Under the lid of a robot vacuum's bin, dusty air must neither leak in from the room nor get past the filter. One seal has to do both. It stays on the lid.

Measured from the robot's centre, y rearward:
- The bin's rim is 2.2 mm wide: x ±103.7, y 72 in front, a 175 mm radius behind, flats at y 168 beyond x ±24. It turns inward round a channel at x ±15.5 behind y 156.5.
- The filter frame's rim is level with it and 1.8 mm wide: x ±62, y 77 to 136.2. Its front is open toward the bin's front wall, and a foam gasket of its own seals it to that wall. The frame hangs in two tabs of the lid.
- The closed lid lies 1.4 mm above both rims.
- Suction is 2,700 Pa; the lid closes on a hinge with two light catches.
- One in each robot, 50,000 a year.

The catches are light, so the seal has to be soft. Solid rubber would need far more force for the same squeeze. I take skinned PU foam 2 mm thick, which the 1.4 mm gap squeezes by 30%. At about 4 kPa, some 840 mm of rim, 2.1 mm wide on average, pushes back with 7 N. The bin's rim, some 600 mm of it, gives 5.3 N, shared by hinge and catches. The frame's 1.7 N stay between lid and frame, and the lid's tabs carry them. Suction pulls the lid down further.

The strips are 3.4 mm wide over rims of 1.8 and 2.2, so they still cover when lid and frame sit slightly off. The outer ring follows the bin's rim and turns in round the channel. A U-shaped strip lies on the frame's sides and rear, and its legs run on over the frame's own gasket to the ring in front, which closes the corners beside the frame's open front.

Ring and U are one piece, with no joints to leak, and a steel-rule die cuts it from self-adhesive sheet in one stroke. The adhesive holds it on the lid.

The model, in OpenSCAD:

```openscad
// Lid gasket. Seals the bin's rim, and parts the clean side of the filter from the dust.

$fn = 96;

BODY_R = 175;
BIN_HALF = 103.7;
BIN_Y = 72;
CLASP_X = [24, 40];
CLASP_Y = 168;
SEAL_W = 3.4;
CATCH_HALF = 15;
CATCH_Y = 157;
FILTER_HALF = 62;
FILTER_Y = [77, 136.2];
SEAL_FOAM = 2;

module pair() {
    children();
    mirror([1, 0, 0]) children();
}

module rect(x0, x1, y0, y1, r) {
    offset(r = r)
        translate([x0 + r, y0 + r])
            square([x1 - x0 - 2 * r, y1 - y0 - 2 * r]);
}

module bin_outline(by = 0) {
    half = BIN_HALF - by;
    hull() {
        // The lower corners
        rect(-half, half, BIN_Y + by, 100, 1);
        // The body's arc, rounded where it meets the sides
        offset(r = 5 - by) offset(delta = by - 5)
            intersection() {
                circle(BODY_R - by, $fn = 720);
                translate([-half, 90]) square([2 * half, 110]);
            }
    }
}

// The outline, with a flat for each of the lid's clasps.
module bin_plan(by = 0) {
    difference() {
        bin_outline(by);
        pair() rect(CLASP_X[0] - by, BIN_HALF, CLASP_Y - by, 200, 0.5 + by / 2);
    }
}

module bin_room(by) {
    difference() {
        bin_plan(by);
        rect(-CATCH_HALF - 0.5 - by, CATCH_HALF + 0.5 + by, CATCH_Y - 0.5 - by, 200, 1.5 + by / 2);
    }
}

module round_the_filter() {
    x = FILTER_HALF + 0.4;
    y1 = FILTER_Y[1] + 0.6;
    difference() {
        rect(-x, x, BIN_Y + 1, y1, 2.5);
        rect(SEAL_W - x, x - SEAL_W, BIN_Y, y1 - SEAL_W, 0.5);
    }
}

module gasket() {
    linear_extrude(SEAL_FOAM) {
        difference() {
            bin_room(0.1);
            bin_room(SEAL_W + 0.1);
        }
        round_the_filter();
    }
}

gasket();
```
